- This part gives a plain rack post two threads. It is fitted from behind by hand, with 50 N or less, and must stay put when the screws are out. Fingers must be able to release it.
- Datum: the middle hole's centre, on the post's rear face.
- Post: 1.5 to 2 mm thick, with 9.5 mm square holes at 0 and 15.875 mm above and below.
- Threads: two bought #10-32 steel nuts, centred in the outer holes. Each is 7.2 mm long and 6 mm across, with a 10 x 1 mm flange at the back and a 6.8 mm knurl from 2 to 4.5 mm.
- A flat steel bracket is screwed against the post's front, over all three holes. It must end up tight on the post.
- Room: 8.2 mm to either side of the hole row, 22.2 mm up and down.
- Load per screw: 1 N m of tightening, about 1,035 N of clamping.
- Indoor air, 10 to 40 °C. 100,000 a year.

Snapping in by hand calls for a springy plastic, and the clamping load for steel threads. So the insert is PA6, injection moulded round its two nuts, with solid ends where the screws clamp. Each nut's flange bears on about 50 mm² of nylon, at 20 MPa.

A 9 mm square pad keys into each outer hole and takes the torque. V ribs, 9.7 mm across, crush in the hole and grip.

Two hooks pass the middle hole and catch 0.4 mm beyond its edges. They hang on side walls 0.9 mm thick and 27.2 mm long, which act as springs. Ledges at the back of the walls, 15.5 mm across, let fingers pinch the hooks free.

The tips stand up to 1.4 mm proud of the post, and the bracket folds them back as it tightens. Years of that will set the nylon, and then the ribs must hold alone.

Windows open to the back let a straight-pull mould form the barbs without slides.

CAD program (CadQuery, mm):

```python
"""Rack insert. Moulded round its two nuts. The end blocks stay solid, since the screws clamp through them.

The post's rear face lies on z = BAR_H, and its row of holes runs along x.
"""

from math import radians, tan
import cadquery as cq

RACK_PITCH = 31.75
POST_HOLE = 9.5
BAR_L, BAR_W, BAR_H, BAR_R = 42.7, 14, 5.8, 1
DRAFT = 2
PAD, PAD_H, PAD_R = POST_HOLE - 0.5, 1.4, 0.8  # keys into an EIA-310 square hole, with room for the nylon to swell
PAD_CHAMFER = 0.4
CRUSH_SPAN = POST_HOLE + 0.2  # over V ribs on the pads' sides, which grip the holes with about 20 N
CRUSH_R, CRUSH_H = 0.7, 0.9
WALL, WALL_L, RIB = 0.9, 27.2, 1.6  # at the bar's back, as are window and slit
WINDOW_L, SLIT_W = 20.8, 1.3
WALL_Y = BAR_W / 2 - WALL
CORE_R = 0.4  # at the roots of walls, rib and brackets
HOOK_L, HOOK_T, HOOK_TOP = 8, 1.3, 8.7
BRACKET_T, BRACKET_GAP = 0.8, HOOK_L + 0.4  # two brackets carry a hook; the core forms the barb from between them
HOOK_HEEL, HOOK_ROOT = 4, 2.5  # heights of a bracket's underside
STEM_Y, CREST_Y = POST_HOLE / 2 - 0.15, POST_HOLE / 2 + 0.4
CREST_Z = BAR_H + 2.4  # latches on posts of 1.5 to 2.3; in thicker ones the crush ribs hold the insert
CATCH_SLOPE, LEAD_IN = 20, 30  # of the barb's underside and top
CATCH_Z = CREST_Z - (CREST_Y - STEM_Y) * tan(radians(CATCH_SLOPE))
NOSE_Y = CREST_Y - (HOOK_TOP - CREST_Z) / tan(radians(LEAD_IN))
LEDGE_L, LEDGE_SPAN, LEDGE_H = 12, 15.5, 2.5
NUT_D, NUT_L = 6, BAR_H + PAD_H
NUT_FLANGE_D, NUT_FLANGE_T = 10, 1  # too wide to pass the post's hole
KNURL_D, KNURL_TEETH, KNURL_Z, KNURL_L = 6.8, 16, 2, 2.5


def crush_rib():
    """A square post on edge, of which one corner stands out of the pad. Its top tapers as a lead-in."""
    return (
        cq.Workplane("XY", origin=(0, 0, BAR_H))
        .polygon(4, 2 * CRUSH_R)
        .workplane(offset=CRUSH_H)
        .polygon(4, 2 * CRUSH_R)
        .workplane(offset=PAD_H - CRUSH_H)
        .polygon(4, 2 * (CRUSH_R - PAD_CHAMFER))
        .loft(ruled=True)
    )


def insert_bar():
    """The outside of a rack insert: a bar with its back on z = 0, and two pads with crush ribs."""
    rib = crush_rib().val()
    ribs = (
        cq.Workplane("XY")
        .rarray(RACK_PITCH, CRUSH_SPAN - 2 * CRUSH_R, 2, 2)
        .eachpoint(lambda loc: rib.moved(loc))
    )
    bar = (
        cq.Workplane("XY")
        .placeSketch(cq.Sketch().rect(BAR_L, BAR_W).vertices().fillet(BAR_R))
        .extrude(BAR_H, taper=DRAFT)
        .faces(">Z")
        .workplane()
        .rarray(RACK_PITCH, 1, 2, 1)
        .placeSketch(cq.Sketch().rect(PAD, PAD).vertices().fillet(PAD_R))
        .extrude(PAD_H, taper=DRAFT)
        .faces(">Z")
        .edges()
        .chamfer(PAD_CHAMFER)
    )
    return bar.union(ribs)


def insert_window():
    """The room behind one side wall: a window beside the rib, and a slit that runs on just past the pads' inner edges."""
    side = [
        (WINDOW_L / 2, RIB / 2),
        (WINDOW_L / 2, WALL_Y - SLIT_W),
        (WALL_L / 2, WALL_Y - SLIT_W),
        (WALL_L / 2, WALL_Y),
    ]
    return (
        cq.Workplane("XY")
        .polyline(side + [(-x, y) for x, y in reversed(side)])
        .close()
        .extrude(BAR_H, taper=DRAFT)
        .edges()
        .filter(lambda edge: edge.BoundingBox().zlen > WALL)
        .fillet(CORE_R)
    )


def insert_hook():
    """A hook for the middle EIA-310 square hole, on two brackets that reach out to the side wall."""
    back = STEM_Y - HOOK_T
    bracket_x = BRACKET_GAP / 2 + BRACKET_T
    brackets = (
        cq.Workplane("YZ", origin=(-bracket_x, 0, 0))
        .polyline([(WALL_Y, HOOK_ROOT), (WALL_Y, BAR_H), (back, BAR_H), (back, HOOK_HEEL)])
        .close()
        .extrude(2 * bracket_x)
    )
    gap = cq.Workplane("XY", origin=(0, STEM_Y, 0)).box(BRACKET_GAP, BAR_W, BAR_H, centered=(True, False, False))
    barb = (
        cq.Workplane("YZ", origin=(-HOOK_L / 2, 0, 0))
        .polyline([(STEM_Y, BAR_H), (STEM_Y, CATCH_Z), (CREST_Y, CREST_Z), (NOSE_Y, HOOK_TOP),
                   (back, HOOK_TOP), (back, BAR_H)])
        .close()
        .extrude(HOOK_L)
    )
    return brackets.cut(gap).union(barb)


def is_bracket_root(edge):
    """Whether an upright edge lies where a bracket meets the side wall."""
    center = edge.Center()
    return edge.BoundingBox().zlen > WALL and abs(center.x) < HOOK_L and abs(center.y) > CREST_Y


def insert_moulding():
    """Snaps into the post from behind. The thin side walls are the hooks' springs; a pinch of 20 N on them frees it.

    The hooks stand inboard of the walls, so a pull twists them further out and a push on their tips twists them in.
    The steel bracket rests on them while the screws are started; as these draw it home, it folds them back into the hole.
    """
    insert, window, hook = insert_bar(), insert_window(), insert_hook()
    for angle in (0, 180):
        insert = insert.cut(window.rotate((0, 0, 0), (0, 0, 1), angle))
        insert = insert.union(hook.rotate((0, 0, 0), (0, 0, 1), angle))
    insert = insert.edges().filter(is_bracket_root).fillet(CORE_R)
    # Ledges, for the fingers that pinch it and pull it off the post
    ledge = (
        cq.Workplane("YZ", origin=(-LEDGE_L / 2, 0, 0))
        .polyline([(WALL_Y, 0), (LEDGE_SPAN / 2, 0), (LEDGE_SPAN / 2, LEDGE_H),
                   (WALL_Y, LEDGE_H + LEDGE_SPAN / 2 - WALL_Y)])
        .close()
        .extrude(LEDGE_L)
    )
    return insert.union(ledge).union(ledge.mirror("XZ"))


def nut_outside():
    """The knurl takes the screw's torque and push, the flange its pull."""
    knurl = (
        cq.Workplane("XY", origin=(0, 0, KNURL_Z))
        .polarArray(NUT_D / 2, 0, 360, KNURL_TEETH)
        .polygon(4, KNURL_D - NUT_D)
        .extrude(KNURL_L)
    )
    return (
        cq.Workplane("XY")
        .circle(NUT_FLANGE_D / 2)
        .extrude(NUT_FLANGE_T)
        .faces(">Z")
        .workplane()
        .circle(NUT_D / 2)
        .extrude(NUT_L - NUT_FLANGE_T)
        .union(knurl)
    )


moulding, nut = insert_moulding(), nut_outside()
nuts = cq.Workplane("XY").rarray(RACK_PITCH, 1, 2, 1).eachpoint(lambda loc: nut.val().moved(loc))

result = moulding.cut(nuts)
```
